The bottom plate of a robot's neck sits on the pan servo's horn and turns with the head. Take the pan axis as datum.

- Below: a horn with four M3 threads on a 14 mm circle. Its centre screw has a 5.6 mm head and is tightened from above.
- Above: a 3 mm floor plate with the same hole pattern, clamped by the same screws.
- At each side: an upright cheek, inner faces 64 mm apart. Each has a notch 6.6 mm wide and 3 mm high at its lower edge, level with the axis.

When the head nods with its mouth open, two jaw arms, 3 mm thick, dip through this plate's level. They stand 15.9 mm left and 26.3 mm right of the axis and come back to 24 mm ahead of it.

The servo stalls at 0.54 N m. We build 20 a year.

The cheeks' notches are 3 mm high, so this is a flat plate of 3 mm plywood, laser-cut. It is 64 mm wide between the cheeks, and a 6.4 mm tab on each side fills the notch.

Four 3.2 mm holes match the horn, and a 6.2 mm hole admits the driver. At stall each screw carries 0.54 / (4 × 0.007) = 19 N, which is little for two clamped layers.

The jaw arms shape the front. The plate is 61 mm from front to rear with curved rims. At the right arm the rim has already curved back to about 21 mm ahead of the axis, so that arm passes outside it. At the left arm the rim still reaches 27 mm. A slot 7 mm wide, ending 20.5 mm ahead of the axis, lets the arm in with 2 mm on each side and about 3 mm behind it.

CAD program (build123d, mm):

```python
"""Yoke disc."""

from build123d import *

PLY = 3  # set to the measured sheet before cutting: the width between the cheeks and the tabs follow it
SIDE_GAP = 0.6  # between plates that pass each other
TAB = 6.4  # the short tabs of head and yoke
M3_CLEAR = 3.2
SPLINE_TOP = 14
HORN_PCD = 14
HORN_HOLES = [(HORN_PCD / 2, 0), (0, HORN_PCD / 2), (-HORN_PCD / 2, 0), (0, -HORN_PCD / 2)]
DRIVER_HOLE = 6.2  # over a horn's centre screw
YOKE_W = 70
DISC_L = 61
DISC_END = 27
KEEL_SLOT_W, KEEL_SLOT_END = 7, -20.5  # the left jaw arm dips into this slot in the disc's round rim when the head nods with its mouth open
PIVOT_X = YOKE_W / 2 - 1.5 * PLY - SIDE_GAP
JAW_SERVO_X = PIVOT_X - PLY / 2
JAW_ARMS_X = (-(JAW_SERVO_X - SIDE_GAP - PLY / 2), JAW_SERVO_X - SPLINE_TOP + PLY / 2)


def holes(d, *places):
    with Locations(*places):
        Circle(d / 2, mode=Mode.SUBTRACT)


def lands(w, h, *places):
    with Locations(*places):
        Rectangle(w, h)


def side_tabs(*places, length=TAB):
    """Tabs that stand one thickness out of an upright edge."""
    lands(2 * PLY, length, *places)


def pairs(*places):
    return [(s * x, y) for x, y in places for s in (-1, 1)]


def oval(length, width, end):
    """Four tangent arcs: end is the radius of the two ends."""
    a, b = length / 2 - end, width / 2
    flank = (a * a + b * b - end * end) / (2 * (b - end))
    x, y = a * flank / (flank - end), (flank - b) * end / (flank - end)
    with BuildSketch() as sketch:
        with BuildLine():
            for s in (-1, 1):
                ThreePointArc((-x, s * y), (0, s * b), (x, s * y))
                ThreePointArc((s * x, -y), (s * length / 2, 0), (s * x, y))
        make_face()
    return sketch.sketch


def plate(sketch, thickness=PLY):
    with BuildPart() as part:
        extrude(sketch, amount=thickness, dir=(0, 0, 1))
    return part.part


YOKE_INSIDE = YOKE_W / 2 - PLY

with BuildSketch() as sketch:
    add(oval(YOKE_W, DISC_L, DISC_END))
    Rectangle(2 * YOKE_INSIDE, DISC_L + 1, mode=Mode.INTERSECT)
    side_tabs(*pairs((YOKE_INSIDE, 0)))
    SlotCenterPoint((JAW_ARMS_X[1], -DISC_L / 2), (JAW_ARMS_X[1], KEEL_SLOT_END - KEEL_SLOT_W / 2), KEEL_SLOT_W, mode=Mode.SUBTRACT)
    holes(DRIVER_HOLE, (0, 0))
    holes(M3_CLEAR, *HORN_HOLES)

result = plate(sketch.sketch)
```
